Design the arm that joins a carriage to the long bar carrying its dusters. One per machine, 40 a year.

Zero is the drive pinion's axis sideways, the carriage's lower guide rod in height, and the carriage's mounting face in depth, forward positive. That face is machined, from 42 to 106 mm right and 14 mm up and down, with M6 threads at 62 and 86 mm. Holes for 6 mm pins may be reamed into it.

The pinion is 44 mm across, its axis 6.7 mm forward and its underside at -39 mm. The motor's bracket lies above it, from -1 to 3 mm in height, and reaches 30 mm right; its bolt heads hang down to -6 mm. The bar's head is welded to the arm; its back lies 9.5 mm forward, from -31 to 5 mm sideways and from -42 down to -68 mm.

The bar must hang parallel to the mounting face, whatever the weld does. If a duster jams, 140 N pushes sideways at 628 mm below zero.

The pinion stands between mounting face and bar, so the arm comes down on its right, 2 mm clear of the teeth, and reaches under it with 3 mm to spare. It is laser-cut in one piece from 10 mm S355.

The jam bends the 17 mm wide arm just below its seat with 140 x 617 = 86 N m, or 180 MPa. Corners raise that, so the one under the seat has a 10 mm radius; the inside of the elbow, next to the pinion, has 4 mm. The peak is estimated at 320 MPa against a yield of 355 and should be tested.

Weld distortion would tilt the bar, so 0.5 mm is milled off the seat after welding, parallel to the bar. Two M6 screws clamp it. Two 6 mm pins, 50 mm apart, hold it plumb: 88 N m puts 1,760 N on each, or 62 MPa in shear.

The part in FreeCAD (millimetres):

```python
"""Hanger. Its seat is milled after welding, parallel to the bar: with the carriage's machined boss that sets the felt flat on the board.
x is sideways from the pinion's axis and y is height from the lower guide rod; z points forward from the arm's unmilled back, 0.5 mm behind the mounting face."""

import math

import FreeCAD as App
import Part
from FreeCAD import Vector

CLEAR = {3: 3.4, 4: 4.5, 5: 5.5, 6: 6.6}
BOARD_W = 900
UPRIGHT_W = 20
ROD_Z = 687
POST_T = 12
END_FACE = BOARD_W / 2 + UPRIGHT_W - POST_T
BUFFER_T = 5
CAR_L = 136
OVERRUN = 2  # from each end of the stroke to its buffer
CAR_X = END_FACE - BUFFER_T - OVERRUN - CAR_L
LEAD_IN = 0.4
MODULE = 2
PINION_TEETH = 20
PINION_R = MODULE * PINION_TEETH / 2
DRIVE_X = 345
HANGER_T, HANGER_HEAD, HANGER_ARM, HANGER_SKIM, HANGER_FILLET = 10, 22, 17, 0.5, 10
HANGER_INNER = PINION_R + 2 * MODULE
HANGER_SEAT, HANGER_END = HANGER_INNER + HANGER_ARM, CAR_X + CAR_L - DRIVE_X
HANGER_BOLTS = (62, 86)
HANGER_PINS = (49, 99)
PIN_D = 6
BAR_TOP = 645


def outline(corners):
    """A closed face through corners (x, y, radius)."""
    points = [Vector(x, y, 0) for x, y, _ in corners]
    arcs = []
    for i, (x, y, radius) in enumerate(corners):
        corner = points[i]
        back = (points[i - 1] - corner).normalize()
        ahead = (points[(i + 1) % len(points)] - corner).normalize()
        half_angle = back.getAngle(ahead) / 2
        setback = radius / math.tan(half_angle)
        middle = (back + ahead).normalize() * (radius / math.sin(half_angle) - radius)
        arcs.append((corner + back * setback, corner + middle, corner + ahead * setback))
    edges = []
    for i, (start, middle, end) in enumerate(arcs):
        edges.append(Part.Arc(start, middle, end).toShape())
        edges.append(Part.LineSegment(end, arcs[(i + 1) % len(arcs)][0]).toShape())
    return Part.Face(Part.Wire(edges))


def hanger_sketch():
    """From the carriage's boss it comes down on the right of the pinion, and reaches under it to the bar's head."""
    under, half, inner, outer = BAR_TOP - ROD_Z, HANGER_HEAD / 2, HANGER_INNER, HANGER_SEAT
    return outline([(outer + 3, half, 2), (HANGER_END, half, 3), (HANGER_END, -half, 3), (outer, -half, HANGER_FILLET), (outer, under - HANGER_ARM, 16),
                    (8, under - HANGER_ARM, 3), (4, under - 21, 3), (-24, under - 21, 8), (-24, under, 2), (inner, under, 4), (inner, -14, 4)])


p = hanger_sketch().extrude(Vector(0, 0, HANGER_T))
p = p.cut(Part.makeBox(HANGER_END, 2 * HANGER_HEAD, HANGER_SKIM, Vector(HANGER_SEAT, -HANGER_HEAD, 0)))
for x in HANGER_BOLTS:
    p = p.cut(Part.makeCylinder(CLEAR[6] / 2, HANGER_T + 2, Vector(x, 0, -1)))
for x in HANGER_PINS:
    p = p.cut(Part.makeCylinder(PIN_D / 2, HANGER_T + 2, Vector(x, 0, -1)))
    p = p.cut(Part.makeCone(PIN_D / 2, PIN_D / 2 + LEAD_IN, LEAD_IN, Vector(x, 0, HANGER_T - LEAD_IN)))

result = p.removeSplitter()
Part.show(result)
```
